Feet, mop water and dust get at the wheel motors under our serving cart, so each needs a cover over its rear part and encoder.

Measure from the gearbox's front face, along the gearbox's axis. The gearbox is 37 mm in diameter and 24 long. The motor behind it is 34 in diameter and ends at 68 mm. A bracket wraps the first 18 mm as a collar of 44 mm outside diameter. Its rear face has two bosses, 25 mm to the left and right of the axis, with pilot holes for 2.9 mm tapping screws.

A 3.5 mm lead leaves the middle of the motor's rear end. Its plug, up to 20 mm across, is fitted before the cover goes on. The cover carries no load but knocks, and it must come off without disturbing the motor. Twenty a year. Nothing stands close behind.

A one-piece cup does this job, and at twenty a year it is printed in PETG. It stands on its closed end, so only the flange needs support.

The bore is 38 mm: 0.5 mm round the gearbox and 2 mm round the motor. Walls and end are 2 mm thick, as nothing bears on them.

The cup starts at the bracket's rear face, 18 mm from the datum, and is 58 mm long. Its inner floor lies at 74 mm, which leaves 6 mm behind the motor. The lead doesn't turn there, as it wants a bend of some 10 mm radius: it runs straight out. A 22 mm hole in the middle of the end passes the 20 mm plug.

Left open round the 3.5 mm lead, that hole would let in mop water and dust right behind the encoder. A blind rubber grommet, for a 22 mm hole in a 2 mm wall, closes it. It is pierced for the lead and slit from there to its edge, so that it goes on after the plug is through, and comes off before the plug goes back. Little cooling is lost, as a single hole hardly airs a cup.

Some water may still get in. The hole's lower edge is 8 mm above the bottom of the bore and the motor only 2 mm, so without a drain the water would stand round the motor. A 4 mm hole through the bottom of the wall lets it out. Its middle is 5 mm from the cup's closed end, so it lies just behind the motor.

At the open end a 3 mm flange covers the collar, 48 mm across against its 44. Two ears reach out to the bosses with 3.4 mm holes. Two screws free the guard, and the motor stays where it is.

The part in CadQuery (millimetres):

```python
"""Motor guard. A cup over the gearmotor and its encoder, with a hole for the lead and a drain.

The origin is on the gearbox's front face, at the output shaft, 7 mm below the gearbox's axis. z is up, and the cup reaches toward -y.
"""

import cadquery as cq

M3_FREE = 3.4
PASS_D = 22  # passes the lead's plug, and is then closed by a slit grommet
DRAIN_D, DRAIN_IN = 4, 5  # DRAIN_IN: from the closed end to the drain's middle
GEARBOX_D = 37
GEARBOX_UP = 7
CRADLE_D, CRADLE_LONG, EAR_OFF, GUARD_LONG, GUARD_WALL = 44, 18, 25, 58, 2
STRAP_T = 3
LINK_R = 4

# the cup's open end, on the gearbox's axis; extrusions run toward -y
EARS = cq.Workplane("XZ", origin=(0, -CRADLE_LONG, GEARBOX_UP))

guard = (
    EARS.circle(CRADLE_D / 2 + GUARD_WALL).extrude(STRAP_T)
    .union(EARS.slot2D(2 * EAR_OFF + 2 * LINK_R, 2 * LINK_R).extrude(STRAP_T))
    .union(EARS.circle((GEARBOX_D + 1) / 2 + GUARD_WALL).extrude(GUARD_LONG))
    .cut(EARS.circle((GEARBOX_D + 1) / 2).extrude(GUARD_LONG - GUARD_WALL))
    .cut(EARS.circle(PASS_D / 2).extrude(GUARD_LONG))
    .cut(EARS.pushPoints([(-EAR_OFF, 0), (EAR_OFF, 0)]).circle(M3_FREE / 2).extrude(STRAP_T))
)

# the drain, from the cup's axis down through the bottom of its wall
drain = (
    cq.Workplane("XY", origin=(0, DRAIN_IN - CRADLE_LONG - GUARD_LONG, GEARBOX_UP))
    .circle(DRAIN_D / 2)
    .extrude(-GEARBOX_D)
)
guard = guard.cut(drain)

result = guard
```
